- Holds the top of an upright guide rail that a drone's battery slides down, and carries the battery's latch.
- Datum: the centre of an M6 through bolt, on the side beam's top face. The beam's top reaches 14 mm inboard of it and 15 mm outboard.
- Rail: 24 mm wide and 4 mm thick. Its back face is upright, 40.5 mm inboard of the datum, with an M5 screw 13 mm above the beam. The rail bends outward from 45 mm up.
- Latch: a bought plunger with an M12 x 1.5 thread 8 mm long, level, 31 mm above the beam. Its pin passes through the rail into the pack.
- Load: half of a 14.7 kg pack sideways, 72 N for each g, at the latch's height. When the pack is thrown upward, the latch holds all of it: 144 N for each g beyond its own weight, on the pin 48 mm inboard of the datum. Held on one side only, the pack then also tips against this rail, with 46 N outward for each of these g, at the latch's height.
- Outdoors, with vibration.
- 8,000 a year; only half of them get a latch, but all should be one piece.

Every feature here lies in one profile, apart from three holes. So I extrude the shape in 6061-T6, saw it into 26 mm lengths, drill it in a jig and anodise it. No bending or welding is needed.

The profile is an angle. A 5 mm foot lies on the beam and reaches 26.5 mm inboard of its edge to the rail, where a 5 mm web stands up behind it. At the latch the web thickens to 8 mm, which takes the plunger's whole thread. The top stops 4 mm below the rail's bend.

Sideways load bends the foot most at its bolt hole. There 72 N x 31 mm = 2.2 N m works on a section 19.4 mm wide and 5 thick, which gives 28 MPa for each g. 6061-T6 yields at about 240 MPa, so there is ample room for rough landings. A pack that pulls up on its latch bends the same section harder: 144 N x 48 mm = 6.9 N m. The pin holds the pack 78 mm from its middle, so the pack tips outward, braced at its foot 244 mm below the latch, and presses on the rail with 144 N x 78 / 244 = 46 N. That adds 46 N x 31 mm = 1.4 N m. The 8.3 N m together give 103 MPa for each g beyond the pack's own weight. The foot so holds the pack of a drone that lies upside down, at 1 g, but yields at about 2.3 g, which a crash can exceed. An inside radius of 2 mm eases the corner between foot and web.

The model, in OpenSCAD:

```openscad
// Rail bracket. x points outboard and z up; the brief's datum, the M6 bolt's centre on the beam's top, lies at (126, 0, 655).

$fn = 96;
eps = 0.01;

FRAME_Z = 620;  // middle plane of the beams
BEAM_IN = 112;
BEAM_OUT = 140;
BEAM_H = 70;
BEAM_X = (BEAM_IN + BEAM_OUT) / 2;
BEAM_TOP = FRAME_Z + BEAM_H / 2;
RAIL_X = 81.5;
RAIL_T = 4;
BRACKET_W = 26;
BRACKET_T = 5;
BRACKET_TOP = 696;
RAIL_SCREW_Z = 668;
LATCH_Z = 686;
CLEAR_M5 = 5.5;
CLEAR_M6 = 6.6;
LATCH_D = 12;
BRACKET_X = RAIL_X + RAIL_T;
EDGE_R = 0.8;
BEND_R = 2;

module rail_bracket_section() {
    web = BRACKET_X + BRACKET_T;
    boss = BRACKET_X + 8;

    offset(r = EDGE_R) offset(delta = -EDGE_R)  // outer corners
        offset(r = -EDGE_R) offset(delta = EDGE_R)  // inner corners
            polygon([
                [BRACKET_X, BEAM_TOP],
                [BEAM_OUT - 4, BEAM_TOP],
                [BEAM_OUT - 4, BEAM_TOP + BRACKET_T],
                [web, BEAM_TOP + BRACKET_T],
                [web, LATCH_Z - 10],
                [boss, LATCH_Z - 10],
                [boss, BRACKET_TOP],
                [BRACKET_X, BRACKET_TOP]
            ]);

    // larger fillet between foot and web
    translate([web, BEAM_TOP + BRACKET_T])
        difference() {
            translate([-eps, -eps]) square(BEND_R + eps);
            translate([BEND_R, BEND_R]) circle(BEND_R);
        }
}

module hole(d, depth) {
    translate([0, 0, -1]) cylinder(d = d, h = depth + 1);
}

difference() {
    rotate([90, 0, 0])
        linear_extrude(BRACKET_W, center = true)
            rail_bracket_section();

    translate([BEAM_X, 0, BEAM_TOP]) hole(CLEAR_M6, 7);
    translate([BRACKET_X, 0, RAIL_SCREW_Z]) rotate([0, 90, 0]) hole(CLEAR_M5, 7);
    translate([BRACKET_X, 0, LATCH_Z]) rotate([0, 90, 0]) hole(LATCH_D, 11);
}
```
